This is the wheeled foot of a 36 kg cart that holds a camera at head height. Datum: the column's axis at floor level, y to the rear.

- Four M12 castor stems: x ±262, y -372 and x ±158, y 88. Their seats are 106 mm up, and the foot itself may not hang lower.
- A column, 124 wide and 160 deep, stands on top at 232 mm. Four M8 bolts at x ±43, y ±42.
- A 25 mm U-shaped ballast plate of 11 kg hangs inside, its top at 130 mm: y -346 to -82, up to x ±264. Four M8 bolts at x ±95, y -112 and x ±200, y -240.
- A 50 N push at 1.5 m puts 63 N m into the column's joint. On uneven floors one castor carries 180 N.
- Visible and wiped with disinfectant.
- 60 a year.

The base is a broad, hollow, curved shell with twelve threaded points. Cut from solid, it would start from about 107 kg of aluminium. Sixty a year justify a pattern but not a die, so it is sand cast in A356 over one core; the top and the pads are then machined.

Walls are 7.5 to 9 mm, and 8 to 12 mm round the hollow between the front legs. The roof is 14 mm, which gives the column's M8 bolts full threads: 63 N m over 84 mm pulls each of two bolts with 375 N.

Tapered bosses carry the other threads. Those for the castors are about 36 mm across at the seat, round M12 threads 16 mm deep. The ballast's bosses end at 130 mm and have 18 mm of M8.

The underside is open, so the ballast goes in from below. Between the front legs the outline is cut back, since no castor or bolt lies there. That hollow has 2° of draft and rounded edges.

The model, in build123d:

```python
"""Cart base."""

from functools import cache
from math import cos, radians, sin, tan
from build123d import *

UP = (0, 0, 1)
DOWN = (0, 0, -1)
ON_BASE = (Align.CENTER, Align.CENTER, Align.MIN)
PITCH = {2: 0.4, 2.5: 0.45, 3: 0.5, 4: 0.7, 5: 0.8, 6: 1, 8: 1.25, 10: 1.5, 12: 1.75}
CART_CASTOR_H, CART_CASTORS = 106, [(-262, -372), (262, -372), (-158, 88), (158, 88)]
BASE_TOP, BASE_WALL = 232, 7
BASE_ROWS = [(CART_CASTOR_H, 124, 186, 262, -110, 304, -406), (127, 118, 167, 232, -100, 297, -401), (148, 111, 147, 199, -88, 274, -378), (169, 104, 126, 165, -72, 230, -322),
             (190, 97, 106, 132, -54, 176, -250), (211, 90, 86, 100, -33, 122, -170), (BASE_TOP, 84, 66, 69, -10, 68, -88)]
CROTCH, CROTCH_DRAFT, CROTCH_EDGE_R = [(0, -118, 110), (156, -236, 200), (256, -460)], 2, 9
BALLAST_T = 25
BALLAST_Z = 105
BALLAST_THREAD = 18
BALLAST_BOLTS = [(-95, -112), (95, -112), (-200, -240), (200, -240)]
CORE_BOLTS = [(x, y) for x in (-43, 43) for y in (-42, 42)]


def sind(a):
    return sin(radians(a))


def cosd(a):
    return cos(radians(a))


def tand(a):
    return tan(radians(a))


def facing(point, way, x_dir=None):
    """A place at point whose z axis looks that way."""
    return Plane(point, x_dir=x_dir, z_dir=way).location


def rounded(corners, inset=0):
    """A polygon of (x, y) or (x, y, radius) corners; one that runs anticlockwise may be inset."""
    points, ends = [Vector(*c[:2]) for c in corners], []
    for k, corner in enumerate(corners):
        p, r = points[k], corner[2] if len(corner) > 2 else 0
        a, b = (points[k - 1] - p).normalized(), (points[(k + 1) % len(points)] - p).normalized()
        half, inward = a.get_angle(b) / 2, inset if b.cross(a).Z > 0 else -inset
        if inset:
            p, r = p + (a + b).normalized() * inward / sind(half), r and r - inward
        ends.append((p + a * r / tand(half), p + (a + b).normalized() * (r / sind(half) - r), p + b * r / tand(half)) if r else (p, None, p))
    with BuildSketch() as sketch:
        with BuildLine():
            for (start, middle, end), (onward, _, _) in zip(ends, ends[1:] + ends[:1]):
                if middle is not None:
                    ThreePointArc(start, middle, end)
                Line(end, onward)
        make_face()
    face = sketch.sketch.face()
    return face if face.normal_at().Z > 0 else -face


def both_sides(right):
    """Corners of a symmetric polygon, from those of its right half."""
    return [*right, *((-c[0], *c[1:]) for c in right[::-1] if c[0])]


def boss(d, length, points, way=UP, mode=Mode.ADD):
    with Locations(*[facing(p, way) for p in points]):
        Cylinder(d / 2, length, align=ON_BASE, mode=mode)


def drill(d, depth, points, way=DOWN):
    boss(d, depth, points, way, Mode.SUBTRACT)


def tap(d, depth, points, way=DOWN):
    """A blind thread, with its core hole two pitches deeper."""
    drill(d, depth, points, way)
    drill(d - PITCH[d], depth + 2 * PITCH[d], points, way)


def at_z(points, z):
    return [(x, y, z) for x, y in points]


def base_outline(row, inset=0):
    _, back, half, waist_x, waist_y, toe_x, toe_y = row
    return rounded(both_sides([(toe_x, toe_y, 38), (waist_x, waist_y, 1.5 * waist_x), (half, back, 36)]), inset)


def crotch(outset=0):
    """The hollow between the front legs."""
    with BuildPart() as hollow:
        loft([Pos(0, outset / cosd(40) + z * tand(CROTCH_DRAFT) / cosd(40), CART_CASTOR_H + z) * rounded(both_sides([(x + (outset + z * tand(CROTCH_DRAFT)) * 0.5 * bool(x), *rest) for x, *rest in CROTCH])) for z in (-20, 150)], ruled=True)
    return hollow.part


@cache
def base_body():
    with BuildPart() as body:
        loft([Pos(0, 0, row[0]) * base_outline(row) for row in BASE_ROWS])
        add(crotch(), mode=Mode.SUBTRACT)
        fillet([e for e in body.edges(Select.NEW) if e.geom_type == GeomType.BSPLINE and e.center().Z > CART_CASTOR_H + 1], CROTCH_EDGE_R)
    return body.part


@cache
def base_room():
    with BuildPart() as room:
        loft([Pos(0, 0, row[0] - BASE_WALL) * base_outline(row, BASE_WALL - 1) for row in BASE_ROWS])
        add(crotch(BASE_WALL + 1), mode=Mode.SUBTRACT)
        split(bisect_by=Plane.XY.offset(BASE_TOP - 2 * BASE_WALL), keep=Keep.BOTTOM)
        with Locations(*at_z(CART_CASTORS, CART_CASTOR_H - 10)):
            Cone(17, 24, 90, align=ON_BASE, mode=Mode.SUBTRACT)
        with Locations(*at_z(BALLAST_BOLTS, BALLAST_Z + BALLAST_T)):
            Cone(10, 14, 100, align=ON_BASE, mode=Mode.SUBTRACT)
    return room.part


def base_casting():
    with BuildPart() as casting:
        add(base_body())
        add(base_room(), mode=Mode.SUBTRACT)
    return casting.part


with BuildPart() as base:
    add(base_casting())
    tap(12, 16, at_z(CART_CASTORS, CART_CASTOR_H), UP)
    tap(8, BALLAST_THREAD, at_z(BALLAST_BOLTS, BALLAST_Z + BALLAST_T), UP)
    drill(8, 2 * BASE_WALL + 1, at_z(CORE_BOLTS, BASE_TOP))

result = base.part
```
